- Covers a rover's rear tub, leaves a way out for the battery, and carries nine relay latches behind the tub.
- Datum: tub centreline above the axle; y aft.
- Tub: 488 wide, y −340 to 142. M5 screws at x ±238, y −320, −212, −104, 4, 112; and x ±76.5, y −334, 130.
- Battery: 200 × 300, centred at y −124. Two hold-down bars, 25 × 338, lie along it at x ±50, centred at the same y, and lift out first.
- Hatch above it: M5 at x ±206.5, y −228, −122, 0; x ±85, y −303.5; x −108 and 185, y 54.5.
- Two 60 mm cable plugs at x ±170, y −293.
- Relays: nine at 51 pitch, y 171, 0.43 kg each. An 18 × 4 lug rises through; a steel blade slides 6 mm on this part to pass through it.
- Per relay: solenoid M3 screws from below at y 95 and 115; an M8 × 1 sensor 11 mm left and aft of the lug.
- Blade comb: M4 at x ±76.5, ±229.5, y 158.
- Round the lid: side walls, inner faces at x ±244; a tail cover, inner face at y 200, against the 58 mm deep guides that the relays hang in.
- Wet, gritty; three a year.

One 5 mm sheet of 5052, laser-cut, does both jobs, so the latches keep their place relative to the tub. It runs 57 mm past the tub's end to carry the row of relays. Nine relays at 5 g weigh 190 N there, which bends the sheet at the tub's edge by less than 3 MPa.

Steel blades would soon score bare aluminium, so the lid is anodised. Each lug gets a 24 × 5 mm slot: 0.5 mm free on each flat side and 3 mm at each end.

The battery opening is 398 mm wide but narrows to 220 mm at the front, which leaves the corners for the cable plugs. Its ten hatch screws go into clinch nuts in 6.4 mm holes. Comb and sensor threads are tapped straight into the sheet.

The model, in CadQuery:

```python
"""Rear lid. It frames the battery hatch, and carries the latches where it overhangs the tub."""

import cadquery as cq

CLEAR = {3: 3.4, 4: 4.5, 5: 5.5, 6: 6.6, 8: 9, 10: 11}


def grid(us, vs):
    return [(u, v) for u in us for v in vs]


def pm(size, middle=0):
    return (middle - size, middle + size)


AXLE_Y = 355
TUB_X = 244
TUB_IN = -340
TUB_OUT = 142
SIDE_T = 12
PAN_T = 6
BULKHEAD_T = 12
LID_T = 5
SIDE_X = TUB_X - SIDE_T / 2
LID_W = 487
LID_XS = pm(76.5)
LID_YS = (-320, -212, -104, 4, 112)
RIM_BAR = (12, 20)
RIM_BAR_Y = TUB_OUT - PAN_T - RIM_BAR[0] / 2
ENTRY_D = 60
REAR_ENTRIES_AT = ((170, -293), (-170, -293))
HATCH_XS = (110, 199)
HATCH_YS = (-296, -241, 47)
HATCH_RIM = 15
HATCH_BACK_XS = (-108, 185)
CLINCH = {4: (5.4, 7.9), 5: (6.4, 8.7)}
DROP_Y, NODES, NODE_PITCH = 526, 9, 51
NODE_XS = [(k - (NODES - 1) / 2) * NODE_PITCH for k in range(NODES)]
GUIDE = (492, 58, 40)
LUG_SLOT = (24, 5)
SENSOR_AT = (11, 11)
SOLENOID_Y = -46
SOLENOID_SCREWS = (-30, -10)
LATCH_GUIDE_Y = -13
LATCH_GUIDE_XS = [k * NODE_PITCH for k in (-4.5, -1.5, 1.5, 4.5)]


def moved(points, by):
    return [(u + by[0], v + by[1]) for u, v in points]


LID_SCREWS = grid(pm(SIDE_X), LID_YS) + grid(LID_XS, (TUB_IN + BULKHEAD_T / 2, RIM_BAR_Y))


def hatch_opening():
    """The opening over the battery."""
    (tongue, wing), (front, middle, back) = HATCH_XS, HATCH_YS
    half = [(tongue, front), (tongue, middle), (wing, middle), (wing, back)]
    inner = cq.selectors.BoxSelector((-tongue - 1, middle - 1, 0), (tongue + 1, middle + 1, LID_T))
    return (
        cq.Workplane("XY")
        .polyline(half + [(-x, y) for x, y in half[::-1]])
        .close()
        .extrude(LID_T)
        .edges("|Z")
        .edges(inner)
        .fillet(20)
        .edges("|Z")
        .edges("<X or >X or <Y")
        .fillet(6)
    )


HATCH_SCREWS = (
    grid(pm(HATCH_XS[1] + HATCH_RIM / 2), (-228, -122, 0))
    + grid(pm(85), (HATCH_YS[0] - HATCH_RIM / 2,))
    + grid(HATCH_BACK_XS, (HATCH_YS[2] + HATCH_RIM / 2,))
)
SOLENOID_HOLES = grid(NODE_XS, [SOLENOID_Y + y for y in SOLENOID_SCREWS])
LATCH_GUIDE_HOLES = grid(LATCH_GUIDE_XS, (LATCH_GUIDE_Y,))
SENSOR_HOLES = moved(grid(NODE_XS, (0,)), SENSOR_AT)


def over_nodes(points):
    """Places on the rear lid, from the middle of the row of nodes."""
    return moved(points, (0, DROP_Y - AXLE_Y))


end = DROP_Y - AXLE_Y + GUIDE[1] / 2 - 1

lug_slots = (
    cq.Workplane("XY")
    .pushPoints(over_nodes(grid(NODE_XS, (0,))))
    .rect(*LUG_SLOT)
    .extrude(LID_T)
    .edges("|Z")
    .fillet(1)
)

cover = (
    cq.Workplane("XY")
    .moveTo(0, (end + TUB_IN) / 2)
    .rect(LID_W, end - TUB_IN)
    .extrude(LID_T)
    .edges("|Z")
    .fillet(2)
    .cut(hatch_opening())
    .cut(lug_slots)
    .faces(">Z")
    .workplane(origin=(0, 0, LID_T))
    .pushPoints(REAR_ENTRIES_AT)
    .hole(ENTRY_D)
    .pushPoints(LID_SCREWS)
    .hole(CLEAR[5])
    .pushPoints(HATCH_SCREWS)
    .hole(CLINCH[5][0])
    .pushPoints(over_nodes(SOLENOID_HOLES))
    .hole(CLEAR[3])
    .pushPoints(over_nodes(LATCH_GUIDE_HOLES))
    .hole(4)
    .pushPoints(over_nodes(SENSOR_HOLES))
    .hole(8)
)

result = cover
```
